- One of two walls that tie together the turret frame of a palletizing robot. One shape should serve both sides.
- Datum: waist axis x = 0, forward positive; underside of the floor plate z = 0.
- Plates that end against it, all 20 mm thick: floor (x -470 to 212, z 0 to 20); column (x -408 to -388, z 80 to 882); screw shelf (z 105 to 125, x -390 to -190); bridge (x -121 to -101, z 290 to 422); bulkhead (x 264 to 284, z 258 to 422); rail bed (x -215 to 315, z 422 to 442); two buffer lugs (x -222 to -202 and 292 to 312, z 450 to 520).
- Housing covers seat at x = 358 and x = -643. The front cover, 2 mm thick, is also screwed on where it slopes: its outer face runs from x 215, z -2 to x 360, z 305. A lifting eye's plate stands on top at z = 883, x -425 to -290.
- Loads: 14 kN upward from the screw shelf, at x = -272; 5 kN from a shackle near x = 300 when the robot is lifted.
- Four limit switches, M12, need some adjustment: at x -180 and 270, z 494.5, and at x -335.5, z 147 and 861.
- Also screwed to the wall: belt sensor, M12 (x -370, z 53); junction box, two M4 (x -202, z 294 and 346); cable clamp, two M4 (x 32 and 88, z 405); cable clip, M5 (x -130, z 294); two standoffs of the side cover, M5 (x -350 and 70, z 10).
- Yearly need: 24.

The wall's job is to hold six plates and two buffer lugs square, so it is a flat 10 mm sheet of S235, cut by laser with all its outlines and windows in one go. A folded or welded wall would have to be machined again, at a size that is awkward to clamp.

Each plate is drawn against it by M10 screws through 11 mm holes. Five of the plates are also fixed by two 10 mm dowels each. Their holes are reamed through the wall once the frame is square. At the screw shelf two dowels take the 14 kN. It acts at x = -272, between the dowels at x = -372 and x = -250, so the front one takes 14,000 x 100 / 122 = 11,500 N. That presses on its hole with 11,500 / (10 x 10) = 115 MPa, half the yield strength of S235.

An ear of 32 mm radius round a 22 mm hole takes the shackle. With 21 mm of steel on each side, 5 kN is 12 MPa.

The limit switches sit in slots that let them move 8 mm. The front and rear covers screw into M5 threads in the wall's own edges.

The part in CadQuery (millimetres):

```python
"""Side wall. It lies flat: x is the brief's x, called u below, and y is the height above the ground, called z below. The brief's z = 0 is at 870 here."""

import math
import cadquery as cq

RATIO = 6  # the wrist moves 6 times as far as the reach slide, and 5 times as far as the lift slide
LIFT_U, SHOULDER_Z = -250, 1440  # the rear arm's foot slides up and down at that u, and the front arm's foot to and fro at that height
WRIST_AHEAD = 180
REACH_RANGE, HEIGHT_RANGE = (950, 2450), (600, 2900)  # of the wrist axis, and of the wrist's pivot on the forearm
OVERRUN = 2  # of each slide, up to its buffers
FACING = 1  # what the mill takes off a rolled face or a cut edge where something seats
EAR = 12
FLOOR_Z = 870
BELT_SENSOR_AT = (-370, 923)
BLOCK_H = 45
REACH_RAIL_U = 50
SEAT_DEEP = 2
BUFFER_H = 20
SWITCH_HOLE = 12.5
SWITCH_SET, SWITCH_INSET = 8, 2  # each limit switch is set along a slot, whose middle lies inside the end of travel
JUNCTION, TURRET_JUNCTION_AT = dict(w=50, h=40, deep=30), (-202, 1190)
CLAMP_AT = (60, 1275)
CLAMP_SCREWS = (-28, 28)
P_CLIP_OFF = 16
WALL_CLIP = ((-130, 1180), 180)
COVER_T = 2
FRONT = 360
BACK = -645
BOTTOM = 868
TOP = 1780
CHIN_U = 215
CREASE_Z = 1175
BACK_SCREWS_Z = (990, 1550)
LIP_FRONT_Z = 1355
LIP_BACK_Z = 1625
FRONT_SCREW_Z = 1235
CHIN_SCREW = 50
SIDE_SCREWS_U = (-350, 70)
EYE_U = -335
PLATE_T = 20
WALL_T = 10
HEAD_T = 25
FLOOR_U = (-470, 212)
HEAD_Z = TOP - COVER_T - HEAD_T
BLOCK_RISE = 66
CARRIAGE_END = 100
CARRIAGE_T = PLATE_T - FACING
CARRIAGE_Z = SHOULDER_Z - BLOCK_RISE - CARRIAGE_T
BED_SEAT = CARRIAGE_Z - BLOCK_H
BED_Z = BED_SEAT + SEAT_DEEP - PLATE_T
DRIVE_U = 284
BRIDGE_U = -121
LUG_SCREWS_Z = (1335, 1375)
SLIDE_U = -326
SLIDE_Z = (-131, 123)
COLUMN_SEAT = SLIDE_U - CARRIAGE_T - BLOCK_H
COLUMN_U = COLUMN_SEAT + SEAT_DEEP - PLATE_T
SHELF_TOP = 995
WALL_TOP = [(300, 1100), (FRONT - COVER_T, 1200), (FRONT - COVER_T, 1375), (338, 1395), (-130, 1395), (-280, HEAD_Z)]
WALL_BACK = [(-435, HEAD_Z), (-435, 1600), (BACK + COVER_T, 1645), (BACK + COVER_T, 1530), (-435, 1530), (-435, 1060), (-600, 1015), (BACK + COVER_T, 1015),
             (BACK + COVER_T, 960), (-620, 935), (FLOOR_U[0], FLOOR_Z)]
WALL_WINDOWS = [[(-175, 945), (175, 945), (230, 1100), (230, 1250), (-70, 1250), (-70, 1140), (-175, 1140)], [(-345, 1060), (-230, 1060), (-230, 1250), (-345, 1250)],
                [(-345, 1310), (-250, 1310), (-250, 1420), (-205, 1420), (-305, 1660), (-345, 1660)]]
WALL_CHIN, EYE_NOTCH = (32, 90), (12, 6)
LIFTING_EAR, LIFTING_EAR_R, SHACKLE_HOLE = (300, 1430), 32, 22  # the front lifting point of each wall
FLOOR_EDGE = dict(screws=(-440, -165, -85, 20, 110, 190), dowels=(-400, 150))  # along the edge
COLUMN_EDGE = dict(screws=(1010, 1150, 1290, 1430, 1570, 1710), dowels=(1080, 1640))
SHELF_EDGE = dict(screws=(-352, -290, -215), dowels=(-372, -250))
BRIDGE_EDGE = dict(screws=(1205, 1275), dowels=(1175, 1240))
BULKHEAD_EDGE = dict(screws=(1195, 1225), dowels=(1172, 1248))
BED_EDGE = dict(screws=(-240, -120, 0, 120, 240), dowels=())
THREAD = {3: 0.5, 4: 0.7, 5: 0.8, 6: 1, 8: 1.25, 10: 1.5, 12: 1.75, 16: 2, 20: 2.5}
CORE = {3: 2.5, 4: 3.3, 5: 4.2, 6: 5, 8: 6.8, 10: 8.5, 12: 10.2, 16: 14, 20: 17.5}
CLEAR = {3: 3.4, 4: 4.5, 5: 5.5, 6: 6.6, 8: 9, 10: 11, 12: 13.5, 16: 17.5, 20: 22}


def slides(reach, height):
    """Where the two carriages stand for a wrist axis at that radius and a wrist pivot at that height: u of the front arm's foot and z of the rear arm's."""
    return LIFT_U + (reach - WRIST_AHEAD - LIFT_U) / RATIO, (RATIO * SHOULDER_Z - height) / (RATIO - 1)


def bearing(a, b):
    return math.degrees(math.atan2(b[1] - a[1], b[0] - a[0]))


def polar(r, angle, centre=(0, 0)):
    return centre[0] + r * math.cos(math.radians(angle)), centre[1] + r * math.sin(math.radians(angle))


(REACH_MIN, LIFT_MAX), (REACH_MAX, LIFT_MIN) = map(slides, REACH_RANGE, HEIGHT_RANGE)


def clip_screw(place, heading):
    return polar(P_CLIP_OFF, heading + 90, place)


CHIN_ANGLE = bearing((CHIN_U, BOTTOM), (FRONT, CREASE_Z))
REACH_SWITCHES = [(u, CARRIAGE_Z + CARRIAGE_T / 2) for u in (REACH_MIN - CARRIAGE_END, REACH_MAX + CARRIAGE_END)]
LIFT_SWITCHES = [(SLIDE_U - CARRIAGE_T / 2, z) for z in (LIFT_MIN + SLIDE_Z[0], LIFT_MAX + SLIDE_Z[1])]
LUG_U = (REACH_MIN - OVERRUN - CARRIAGE_END - BUFFER_H - PLATE_T, REACH_MAX + OVERRUN + CARRIAGE_END + BUFFER_H)


def in_the_wall(kind):
    """Where the screws or the dowels of each of the frame's plates pass through a wall, as (u, z)."""
    def level(edge, z, middle=0):
        return [(middle + u, z + PLATE_T / 2) for u in edge[kind]]

    def upright(edge, u):
        return [(u + PLATE_T / 2, z) for z in edge[kind]]

    return {"Floor plate": level(FLOOR_EDGE, FLOOR_Z), "Column": upright(COLUMN_EDGE, COLUMN_U), "Screw shelf": level(SHELF_EDGE, SHELF_TOP - PLATE_T),
            "Bridge": upright(BRIDGE_EDGE, BRIDGE_U), "Bulkhead": upright(BULKHEAD_EDGE, DRIVE_U - PLATE_T), "Rail bed": level(BED_EDGE, BED_Z, REACH_RAIL_U),
            "Buffer lug": [p for u in LUG_U for p in upright(dict(screws=LUG_SCREWS_Z, dowels=()), u)]}


WALL_BOLTS, WALL_DOWELS = in_the_wall("screws"), in_the_wall("dowels")


def drill(body, points, d):
    """Holes right through the wall."""
    return body.cut(cq.Workplane("XY").pushPoints(points).circle(d / 2).extrude(WALL_T))


def blind_thread(body, points, way, d, depth):
    """Threaded holes that run into the wall's edge along that way."""
    for x, y in points:
        plane = cq.Plane(origin=(x, y, WALL_T / 2), xDir=(0, 0, 1), normal=(*way, 0))
        for size, deep in ((d, depth), (CORE[d], depth + 3 * THREAD[d])):
            body = body.cut(cq.Workplane(plane).circle(size / 2).extrude(deep))
    return body


def ears(device, at=(0, 0)):
    return [(at[0], at[1] + side * (device["h"] + EAR) / 2) for side in (-1, 1)]


def chin(along, inside=COVER_T):
    """A point so far up the chin, the front cover's slope, from its lower edge, and so far inside its outer face."""
    return polar(inside, CHIN_ANGLE + 90, polar(along, CHIN_ANGLE, (CHIN_U, BOTTOM)))


front, back = FRONT - COVER_T, BACK + COVER_T
half, deep = EYE_NOTCH  # clears the tip of the eye bolt
notch = [(EYE_U + half, HEAD_Z), (EYE_U + half, HEAD_Z - deep), (EYE_U - half, HEAD_Z - deep), (EYE_U - half, HEAD_Z)]
corners = [(FLOOR_U[1], FLOOR_Z), *map(chin, WALL_CHIN), *WALL_TOP, *notch, *WALL_BACK]

wall = cq.Workplane("XY").polyline(corners).close().extrude(WALL_T)
for window in WALL_WINDOWS:
    wall = wall.cut(cq.Workplane("XY").polyline(window).close().extrude(WALL_T).edges("|Z").fillet(15))

wall = wall.union(
    cq.Workplane("XY")
    .pushPoints([polar(LIFTING_EAR_R, -90, LIFTING_EAR)])
    .slot2D(4 * LIFTING_EAR_R, 2 * LIFTING_EAR_R, 90)
    .extrude(WALL_T)
)

for ends, angle in ((REACH_SWITCHES, 0), (LIFT_SWITCHES, 90)):
    middles = [polar(way * SWITCH_INSET, angle, end) for end, way in zip(ends, (1, -1))]
    wall = wall.cut(cq.Workplane("XY").pushPoints(middles).slot2D(SWITCH_SET + SWITCH_HOLE, SWITCH_HOLE, angle).extrude(WALL_T))

wall = drill(wall, ears(JUNCTION, TURRET_JUNCTION_AT) + [(CLAMP_AT[0] + u, CLAMP_AT[1]) for u in CLAMP_SCREWS], 4)
wall = drill(wall, [clip_screw(*WALL_CLIP)] + [(u, FLOOR_Z + PLATE_T / 2) for u in SIDE_SCREWS_U], 5)
for points, d in ((sum(WALL_BOLTS.values(), []), CLEAR[10]), (sum(WALL_DOWELS.values(), []), 10), ([BELT_SENSOR_AT], SWITCH_HOLE), ([LIFTING_EAR], SHACKLE_HOLE)):
    wall = drill(wall, points, d)

wall = blind_thread(wall, [(front, z) for z in (FRONT_SCREW_Z, LIP_FRONT_Z)], (-1, 0), 5, 12)
wall = blind_thread(wall, [chin(CHIN_SCREW)], polar(1, CHIN_ANGLE + 90), 5, 12)
wall = blind_thread(wall, [(back, z) for z in (*BACK_SCREWS_Z, LIP_BACK_Z)], (1, 0), 5, 12)

result = wall
```
